- Fixes a timing pulley on a servo motor's shaft, centred and free of play. Fitters change the pulley on site with hand tools and no puller. 20,000 a year.
- Datum: the shaft's free end; positive toward the motor.
- Shaft: 19 h6 over its first 36 mm. Its key is 6 mm wide, lies from 2.5 to 27.5, and its top is 12 mm from the axis.
- Pulley: front face at -8.5. From there a tapered bore, 25.8 mm wide at the face, narrows by 4° per side up to +17. A keyway runs the whole length.
- The pulley's face has three M5 threads, 15 mm deep, 120° apart on a 35 mm circle.
- Torque 7.2 N m, reversing; belt pull 392 N.
- Room: 20 mm in front of the pulley, screw heads included.
- Indoor machine, 0 to 40 °C.

A slit cone answers both demands: screws draw it in until it closes on the shaft, and it comes out again without a puller. It is turned in C45, cone and bore in one chucking so the pulley runs true.

- **Cone:** 4° per side to match, 25 mm long, 22.4 mm at the thin end. It ends 1.5 mm short of the taper's end, so it can still travel.
- **Grip:** three screws at 2 kN, with a friction of 0.12, press with about 32 kN. The shaft fills 15.5 of the 24 mm of contact, so about 20 kN reach it and hold 20 x 0.12 x 9.5 = 23 N m, three times the need.
- **Slit 6.5 mm wide, 21 long:** it lets the cone close, and the key passes through it into the pulley.
- **Flange 44.5 x 6 mm:** stays whole, and stands 1 mm off the pulley, so the screws always pull on the cone.
- **Two M5 jacking holes:** they lie between the pulley's threads, so two clamp screws turned in there push against its face.

The model, in build123d:

```python
"""Taper bushing.

z = 0 is the flange's front face, 15.5 mm in front of the shaft's free end; z runs toward the motor, and the key lies toward +y.
A station (PULLEY_AT, BUSH_AT) counts from the motor's mounting face, 40 mm behind the shaft's free end.
"""

from math import cos, radians, sin, tan
from build123d import *

CLEARANCE = {2: 2.4, 3: 3.4, 4: 4.5, 5: 5.5}
SHAFT_D = 19
PULLEY_AT = -48.5
BUSH_D, BUSH_T, BUSH_GAP, BUSH_CIRCLE = 44.5, 6, 1, 35
BUSH_AT = PULLEY_AT - BUSH_GAP - BUSH_T
CONE_L = 25
CONE_END_D = 22.4
CONE_ANGLE = 4
SLIT_W = 6.5
SLIT_L = 21
CLAMP_ANGLES = (0, 120, 240)
JACK_ANGLES = (150, 330)


def polar(circle, angles):
    return [(circle / 2 * cos(radians(a)), circle / 2 * sin(radians(a))) for a in angles]


def slope(degrees):
    return tan(radians(degrees))


CUT = Mode.SUBTRACT


def on_top(x, y, z):
    """A plane that faces up at that point, with its y toward the front."""
    return Plane((x, y, z), x_dir=(1, 0, 0), z_dir=(0, 1, 0))


def half_section(*corners):
    """A section to revolve about z, from (diameter, z) corners."""
    with BuildSketch(Plane.XZ) as s:
        Polygon(*[(d / 2, z) for d, z in corners], align=None)
    return s.sketch


def cone_d(station):
    """The diameter of the bushing's cone at that station."""
    return CONE_END_D + 2 * (BUSH_AT + BUSH_T + CONE_L - station) * slope(CONE_ANGLE)


def bushing_corners():
    """(diameter, z) of the outside from the front face to the cone's end."""
    c, end = 0.3, BUSH_T + CONE_L
    return [(BUSH_D - 2 * c, 0), (BUSH_D, c), (BUSH_D, BUSH_T - c), (BUSH_D - 2 * c, BUSH_T), (cone_d(BUSH_AT + BUSH_T), BUSH_T), (cone_d(BUSH_AT + end - c), end - c), (CONE_END_D - 2 * c, end)]


end = BUSH_T + CONE_L
with BuildPart() as p:
    revolve(half_section((SHAFT_D, 0), *bushing_corners(), (SHAFT_D + 0.6, end), (SHAFT_D, end - 0.3)), Axis.Z)
    with Locations(polar(BUSH_CIRCLE, CLAMP_ANGLES)):
        Hole(CLEARANCE[5] / 2)
    with Locations(polar(BUSH_CIRCLE, JACK_ANGLES)):
        Hole(2.5)
    # the slit lets the cone close on the shaft, and takes the key
    with BuildSketch(on_top(0, 0, end)):
        SlotOverall(2 * SLIT_L, SLIT_W, rotation=90)
    extrude(amount=BUSH_D, mode=CUT)

result = p.part
```
